- Carries a palletizing robot's elbow 615 mm from its shoulder axis. 300 a year, indoors.
- Widths are from the robot's mid-plane, angles from the line between the axes.
- Shoulder gearbox: output face at 125 mm, pilot Ø130, nine M10 on 104 mm, 6 mm clocking pin.
- Elbow gearbox: output face at 48 mm, pilot Ø94, nine M8 on 72 mm, 6 mm clocking pin.
- Elbow stub shaft, opposite: seat at 87 mm, spigot Ø92, six M6 on 110 mm.
- Two stop dogs, 32 x 42 mm, seat 87.5 mm from the shoulder axis, 106° to the front and 74° to the rear, each with two M8 and a 12 mm dowel.
- Elbow stop pin: Ø16, 90 mm short of the elbow.
- Gauge pins, Ø6: one radial at the shoulder, 141.5° to the rear, at 136 mm; one 84 mm from the elbow, 26.5° to the front.
- Six lines of up to 6 mm pass along it, protected. Their clip at the shoulder: one M5, face at 152 mm, 72 mm from the axis towards the elbow and 22 mm to the front.
- Peak torque: 1500 N m at the shoulder, 610 N m at the elbow.

The two gearbox faces lie 77 mm apart sideways, so the beam is cranked by 65 mm between 120 and 500 mm from the shoulder. A cranked, closed box that also shelters the lines suits a cored sand casting. Ductile iron is chosen for stiffness, at the price of mass.

The box is 41 mm thick, tapers from 126 to 105 mm in width and has 12 mm walls. The lines enter through a 70 x 34 mm slot in the far wall and leave through a 46 x 15 mm slot in one edge. Even with the full 1500 N m at that second slot, stress is about 1500 N m / 52 cm³ = 29 MPa. Three 38 mm openings support the core.

The dogs' seats lie 180° apart, so they are two parallel flats. Both gearbox registers and the stub shaft's are finish-bored on a machining centre, which holds the H7 size and the 0.1 mm position that they need.

The model, in build123d:

```python
"""Upper arm."""

import math
from functools import cache
from typing import NamedTuple
from build123d import *

X, Y, Z = Vector(1, 0, 0), Vector(0, 1, 0), Vector(0, 0, 1)
PITCH = {3: 0.5, 4: 0.7, 5: 0.8, 6: 1.0, 8: 1.25, 10: 1.5, 16: 2.0}
CLEAR = {3: 3.4, 4: 4.5, 5: 5.5, 6: 6.6, 8: 9.0, 10: 11.0}
LEAD = 0.5  # lead-in chamfer of bores and spigots
RAMP, RAMP_ANGLE = 2.5, 20  # lead-in of a bore that an O-ring enters, ISO 3601-2
DRAFT = 1.5  # of sand castings, degrees
DRILL_POINT, JIG_POINT = 140, 118
UPPER_LENGTH = 615
LEAN, DROOP = 4.5, 42.5
ELBOW_ANGLE = 90 - LEAN - DROOP
AXIS_2_FORWARD, AXIS_2_BACK = 80, 35
ELBOW_SHUT, ELBOW_OPEN = 31, 156
OVERRUN = 0.5  # from the end of a range to its buffer, degrees
ZERO_PIN = 6  # a gauge pin passes through two reamed holes across each axis when that stands at zero


def polar(r, angle):
    return r * math.cos(math.radians(angle)), r * math.sin(math.radians(angle))


def circle_of(count, pcd, centre, axis=Z, start=0.0):
    """Points of a bolt circle; the first lies at the angle start from X."""
    plane = Plane(centre, x_dir=X, z_dir=axis)
    return [plane.from_local_coords(polar(pcd / 2, start + 360 * k / count)) for k in range(count)]


class Holes(NamedTuple):
    """Like holes in one face. kind: through, blind, tap, tap through, ream or ream through; sink: a counterbore's diameter and depth; fine: a fine pitch."""
    at: list
    out: Vector
    d: float
    depth: float
    kind: str = "through"
    sink: tuple = ()
    point: float = DRILL_POINT
    fine: float = 0

    @property
    def pitch(self):
        return self.fine or PITCH[self.d]

    @property
    def drill(self):
        return round(self.d - self.pitch, 2) if "tap" in self.kind else self.d - 0.2 if "ream" in self.kind else self.d

    @property
    def drill_depth(self):
        return self.depth + (1.6 * self.pitch if self.kind == "tap" else 0.6 if self.kind == "ream" else 0)

    def profile(self):
        r, core = self.d / 2, self.drill / 2
        mouth = [(self.sink[0] / 2, 0), (self.sink[0] / 2, -self.sink[1]), (r, -self.sink[1])] if self.sink else [(r, 0)]
        if "through" in self.kind:
            return [(0, 0), *mouth, (r, -self.depth), (0, -self.depth)]
        point = core / math.tan(math.radians(self.point / 2))
        if self.kind == "ream" and self.point == JIG_POINT:  # a hand-fed reamer runs to the drill's shoulder
            return [(0, 0), *mouth, (r, -self.drill_depth), (core, -self.drill_depth), (0, -self.drill_depth - point)]
        below = [(core, -self.depth), (core, -self.drill_depth)] if core < r else []
        return [(0, 0), *mouth, (r, -self.depth), *below, (0, -self.drill_depth - point)]


class Seat(NamedTuple):
    """A stepped bore: (diameter, depth from the face), widest first. fits: the steps that are H7; these and the mouth have a lead-in. sealed: the step that an O-ring enters."""
    at: list
    out: Vector
    steps: list
    fits: tuple = (0,)
    sealed: int = None

    def profile(self):
        points, top = [(0, 0)], 0
        for k, (d, depth) in enumerate(self.steps):
            wide, long = (RAMP * math.tan(math.radians(RAMP_ANGLE)), RAMP) if k == self.sealed else (LEAD, LEAD)
            mouth = [(d / 2 + wide, -top), (d / 2, -top - long)] if k == 0 or k in self.fits else [(d / 2, -top)]
            points += [*mouth, (d / 2, -depth)]
            top = depth
        return [*points, (0, -top)]


class ReducerSize(NamedTuple):
    output: float
    body: float
    flange: float
    case_from: float  # lengths from the output face
    flange_from: float
    flange_to: float
    case_length: float
    length: float
    case_pcd: float
    case_screw: int
    output_pcd: float
    output_screw: int
    ratio: float


RV_LARGE = ReducerSize(130, 155, 183, 12.5, 25, 45, 58, 69.5, 169, 8, 104, 10, 121)  # catalogue size 60, axis 2
RV_SMALL = ReducerSize(94, 113, 133, 5, 14, 34, 50, 58, 123, 5, 72, 8, 121)  # catalogue size 25, axis 3
OUTPUT_DOWEL = 6
OUTPUT_DOWEL_DEPTH = 8
OUTPUT_SCREWS = 9


def output_circle(size, centre, axis=Z):
    return circle_of(OUTPUT_SCREWS, size.output_pcd, centre, axis)


def output_dowel(size, centre, out):
    return Holes(circle_of(1, size.output_pcd, centre, out, 180), out, OUTPUT_DOWEL, OUTPUT_DOWEL_DEPTH, "ream")


OUTPUT_2_Y = 125
DOG_ANGLE = 106
DOG_SEAT = 87.5
DOG_BOLTS, DOG_DOWEL = [(5, -11.5), (5, 11.5)], (-7, 0)  # the first size runs towards the face that strikes
STOP_DOWEL = 12
STOP_DOWEL_DEPTH = 14
STOP_2_SPAN = 32
STOP_2_ANGLE = 90 - LEAN + AXIS_2_FORWARD + OVERRUN + DOG_ANGLE + STOP_2_SPAN
ZERO_2_Y = 136
RING_R, RING_NEAR, RING_FAR = 90, 109, 152
HEAD_R, HEAD_NEAR, HEAD_FAR = 72, 44, 87
UPPER_T, UPPER_WALL, UPPER_WIDE, UPPER_NARROW = 41, 12, 126, 105
CRANK_FROM, CRANK_TO = 120, 500
UPPER_HOLES, UPPER_HOLE_D = (160, 310, 488), 38
UPPER_CABLE_IN, UPPER_CABLE_OUT, CABLE_SLOT_IN, CABLE_SLOT_OUT = 232, 460, (70, 34), (46, 15)
UPPER_PAD, UPPER_PAD_Z = 108, RING_NEAR - 1
OUTPUT_3_Y, HEAD_POCKET, HEAD_FLOOR, SHAFT_PCD, SHAFT_SCREWS = 48, 92, 64, 110, 6
STOP_3_R = 90
STOP_3_PIN = 16
STOP_3_DEPTH = 28
BUFFER_3_D = 28
FORE_LUG_W = 17
STOP_3_SPAN = OVERRUN + round(math.degrees(math.asin((BUFFER_3_D + FORE_LUG_W - 1) / 2 / STOP_3_R)))
FORE_LUG_ANGLES = (STOP_3_SPAN - ELBOW_SHUT, -STOP_3_SPAN - ELBOW_OPEN)
ZERO_3_R = 84
RING_SEAT = Seat([(0, 0, RING_NEAR)], -Z, [(RV_LARGE.body + 4, 4.5), (RV_LARGE.output + 6, 11), (RV_LARGE.output, OUTPUT_2_Y - RING_NEAR)], (2,))
RING_DOWEL, HEAD_DOWEL = output_dowel(RV_LARGE, (0, 0, OUTPUT_2_Y), -Z), output_dowel(RV_SMALL, (UPPER_LENGTH, 0, OUTPUT_3_Y), -Z)
RING_HOLES = Holes(output_circle(RV_LARGE, (0, 0, RING_FAR)), Z, CLEAR[10], RING_FAR - OUTPUT_2_Y, sink=(18, 11))
HEAD_SEAT = Seat([(UPPER_LENGTH, 0, HEAD_NEAR)], -Z, [(RV_SMALL.output, OUTPUT_3_Y - HEAD_NEAR)])
HEAD_POCKET_SEAT = Seat([(UPPER_LENGTH, 0, HEAD_FAR)], Z, [(HEAD_POCKET, HEAD_FAR - HEAD_FLOOR)])
HEAD_HOLES = Holes(output_circle(RV_SMALL, (UPPER_LENGTH, 0, HEAD_FLOOR)), Z, CLEAR[8], HEAD_FLOOR - OUTPUT_3_Y)
HEAD_SHAFT_HOLES = Holes(circle_of(SHAFT_SCREWS, SHAFT_PCD, (UPPER_LENGTH, 0, HEAD_FAR)), Z, 6, 14, "tap")
UPPER_PAD_HOLES = Holes([(UPPER_PAD, y, UPPER_PAD_Z) for y in (-18, 18)], -Z, 6, 7, "tap")
UPPER_CLIP_HOLE = Holes([(72, -22, RING_FAR)], Z, 5, 10, "tap")
STOP_3_HOLE = Holes([(UPPER_LENGTH - STOP_3_R, 0, HEAD_NEAR)], -Z, STOP_3_PIN, STOP_3_DEPTH, "ream", point=JIG_POINT)
HEAD_ZERO_HOLE = Holes([Vector(UPPER_LENGTH, 0, HEAD_NEAR) - polar(ZERO_3_R, FORE_LUG_ANGLES[0] + ELBOW_ANGLE)], -Z, ZERO_PIN, HEAD_FAR - HEAD_NEAR, "ream through")
ZERO_2_OUT = Vector(polar(1, 90 - LEAN - STOP_2_ANGLE))
RING_ZERO_HOLE = Holes([ZERO_2_OUT * RING_R + Z * ZERO_2_Y], ZERO_2_OUT, ZERO_PIN, 10, "ream", point=JIG_POINT)
REAR_DOG_ANGLE = 360 - DOG_ANGLE - AXIS_2_FORWARD - AXIS_2_BACK - 2 * (OVERRUN + STOP_2_SPAN)
DOG_PLANES = [Plane((*polar(DOG_SEAT, a), (RING_NEAR + RING_FAR) / 2), x_dir=polar(1, a + turn), z_dir=polar(1, a)) for a, turn in ((-DOG_ANGLE, -90), (REAR_DOG_ANGLE, 90))]
DOG_SEAT_HOLES = [Holes([p.from_local_coords(b) for b in DOG_BOLTS], p.z_dir, 8, 12, "tap", point=JIG_POINT) for p in DOG_PLANES]
DOG_SEAT_DOWELS = [Holes([p.from_local_coords(DOG_DOWEL)], p.z_dir, STOP_DOWEL, STOP_DOWEL_DEPTH, "ream", point=JIG_POINT) for p in DOG_PLANES]


def rounded(points, plane=Plane.XY):
    """A polygon; a third number is the radius of that corner."""
    with BuildSketch() as sketch:
        with BuildLine():
            Polyline([p[:2] for p in points], close=True)
        make_face()
        for x, y, *radius in points:
            if radius:
                fillet(sketch.vertices().sort_by_distance((x, y, 0))[0], radius[0])
    face = sketch.sketch.face()
    return plane * (face if face.normal_at().Z > 0 else -face)


def belt(circles, plane=Plane.XY):
    """The outline of a belt laid anticlockwise round circles (x, y, r); r = 0 is a corner, a negative r a hollow."""
    spans = []
    for (x0, y0, r0), (x1, y1, r1) in zip(circles, circles[1:] + circles[:1]):
        heading = math.degrees(math.atan2(y1 - y0, x1 - x0) - math.asin((r1 - r0) / math.hypot(x1 - x0, y1 - y0)))
        nx, ny = polar(1, heading - 90)
        spans.append(((x0 + r0 * nx, y0 + r0 * ny), (x1 + r1 * nx, y1 + r1 * ny), polar(1, heading)))
    with BuildSketch() as sketch:
        with BuildLine():
            for (start, end, heading), after in zip(spans, spans[1:] + spans[:1]):
                Line(start, end)
                if math.dist(end, after[0]) > 1e-6:
                    TangentArc(end, after[0], tangent=heading)
        make_face()
    face = sketch.sketch.face()
    return plane * (face if face.normal_at().Z > 0 else -face)


def slab(width, height, radius, centre=(0, 0), plane=Plane.XY):
    x, y = centre
    return rounded([(x + a * width / 2, y + b * height / 2, *([radius] if radius else [])) for a, b in ((-1, -1), (1, -1), (1, 1), (-1, 1))], plane)


def level(z):
    return Plane.XY.offset(z)


def turned(points):
    """A solid of revolution about Z from its half section (r, z)."""
    with BuildPart() as part:
        revolve(rounded(points, Plane.XZ), Axis.Z)
    return part.part


def disc(d, z0, z1, at=((0, 0),), mode=Mode.ADD):
    with Locations(*[(x, y, (z0 + z1) / 2) for x, y in at]):
        Cylinder(d / 2, abs(z1 - z0), mode=mode)


def cut(*features):
    """Takes holes and seats out of the part that is being built."""
    for feature in features:
        profile = feature.profile()
        tool = turned([(0, 0.6), (profile[1][0], 0.6), *profile[1:]])
        with Locations(*[Plane(p, z_dir=feature.out) for p in feature.at]):
            add(tool, mode=Mode.SUBTRACT)


def upper_near(x):
    """Height of the upper arm's near face along its crank."""
    half, fall = (CRANK_TO - CRANK_FROM) / 2, (RING_NEAR - HEAD_NEAR) / 2
    radius, t = (half**2 + fall**2) / (2 * fall), min(max(x - CRANK_FROM, 0), 2 * half)
    sag = lambda u: radius - math.sqrt(radius**2 - u**2)
    return RING_NEAR + 1 - (sag(t) if t < half else 2 * fall - sag(2 * half - t))


def upper_middle(x):
    """The plane that touches the middle of the beam at x."""
    along = Vector(2, 0, upper_near(x + 1) - upper_near(x - 1)).normalized()
    return Plane((x, 0, upper_near(x) + UPPER_T / 2), x_dir=along, z_dir=along.cross(Y))


def upper_fixing_holes():
    """Drain holes in the far wall, behind the three openings; the fixture's screws use them."""
    return Holes([(x, y, upper_near(x) + UPPER_T + 2) for x in UPPER_HOLES for y in (-11, 11)], Z, CLEAR[6], UPPER_WALL + 6)


def upper_half_width(x):
    return (UPPER_WIDE + (UPPER_NARROW - UPPER_WIDE) * x / UPPER_LENGTH) / 2


def upper_beam(plan, wall, edge):
    """The cranked beam inside a plan, with its draft to both sides of the middle and rounded edges."""
    stations = (-120, CRANK_FROM, (CRANK_FROM + CRANK_TO) / 2, CRANK_TO, UPPER_LENGTH + 100)
    with BuildSketch(Plane.XZ) as side:
        with BuildLine():
            ends = []
            for lift in (wall, UPPER_T - wall):
                p = [(x, upper_near(x) + lift) for x in stations]
                Line(p[0], p[1])
                TangentArc(p[1], p[2], tangent=(1, 0))
                TangentArc(p[3], p[2], tangent=(-1, 0))
                Line(p[3], p[4])
                ends.append(p)
            Line(ends[0][0], ends[1][0])
            Line(ends[0][4], ends[1][4])
        make_face()
    with BuildPart() as beam:
        for face in (side.sketch.face(), -side.sketch.face()):
            extrude(face, RING_R, taper=1.1)
        extrude(plan, 200, mode=Mode.INTERSECT)
        flanks = beam.faces().filter_by(lambda f: abs(f.normal_at().Z) < 0.01)
        fillet([e for f in flanks for e in f.edges() if abs(e.tangent_at().Z) < 0.9], edge)
    return beam.part


@cache
def upper_arm_body():
    """The outside as cast, drawn along Y."""
    with BuildSketch() as plan:
        Polygon(*[(x, s * upper_half_width(x)) for x, s in ((0, -1), (UPPER_LENGTH, -1), (UPPER_LENGTH, 1), (0, 1))], align=None)
        Circle(RING_R - 2)
        with Locations((UPPER_LENGTH, 0)):
            Circle(HEAD_R - 2)
        fillet(plan.vertices().filter_by(lambda v: abs(v.Y) > 1), 30)
    with BuildPart() as body:
        add(upper_beam(plan.sketch, 0, 4))
        for x, r, near, far in ((0, RING_R, RING_NEAR, RING_FAR), (UPPER_LENGTH, HEAD_R, HEAD_NEAR, HEAD_FAR)):
            disc(2 * r, near - 0.01, far + 0.01, [(x, 0)])
        extrude(slab(26, 66, 12.5, (UPPER_PAD, 0), level(UPPER_PAD_Z + 7)), -7)
        disc(BUFFER_3_D + 8, HEAD_NEAR, HEAD_NEAR + 6, [(UPPER_LENGTH - STOP_3_R + 3, 0)])
    return body.part


def oblong(length, width, plane):
    return belt([(s * (length - width) / 2, 0, width / 2) for s in (-1, 1)], plane)


def cable_slots():
    """The ways into and out of the upper arm: size, the plane of the skin, depth and draft."""
    middle = upper_middle(UPPER_CABLE_OUT)
    flank = Plane(middle.origin - Y * upper_half_width(UPPER_CABLE_OUT), x_dir=middle.x_dir, z_dir=-Y)
    return [(CABLE_SLOT_IN, upper_middle(UPPER_CABLE_IN).offset(UPPER_T / 2), UPPER_T / 2, 0), (CABLE_SLOT_OUT, flank, 2 * UPPER_WALL, DRAFT)]


def upper_openings(beyond):
    """The cored holes of the upper arm, running on so far past its skin."""
    with BuildPart() as holes:
        for x in UPPER_HOLES:
            disc(UPPER_HOLE_D, upper_near(x) - beyond, upper_near(x) + UPPER_T / 2, [(x, 0)])
        for size, plane, wall, draft in cable_slots():
            extrude(oblong(*size, plane.offset(-wall)), wall + beyond, taper=draft)
    return holes.part


def upper_mouths():
    """What flares the two slots, so that the cables bear on no edge."""
    with BuildPart() as mouths:
        for (length, width), plane, _, _ in cable_slots():
            loft([oblong(length + 2 * more, width + 2 * more, plane.offset(z)) for more, z in ((-1, -6), (4, 2))], ruled=True)
    return mouths.part


@cache
def upper_arm_room():
    plan = rounded([(x, s * (upper_half_width(x) - UPPER_WALL), 16) for x, s in ((122, -1), (509, -1), (509, 1), (122, 1))])
    return upper_beam(plan, UPPER_WALL, 4)


with BuildPart() as arm:
    add(upper_arm_body())
    add([upper_arm_room(), upper_openings(10), upper_mouths()], mode=Mode.SUBTRACT)
    with Locations(*DOG_PLANES):
        Box(60, 60, 10, align=(Align.CENTER, Align.CENTER, Align.MIN), mode=Mode.SUBTRACT)
    cut(RING_SEAT, RING_HOLES, RING_DOWEL, RING_ZERO_HOLE, HEAD_SEAT, HEAD_POCKET_SEAT, HEAD_HOLES, HEAD_DOWEL, HEAD_ZERO_HOLE, HEAD_SHAFT_HOLES)
    cut(UPPER_PAD_HOLES, UPPER_CLIP_HOLE, STOP_3_HOLE, *DOG_SEAT_HOLES, *DOG_SEAT_DOWELS, upper_fixing_holes())

result = arm.part
```
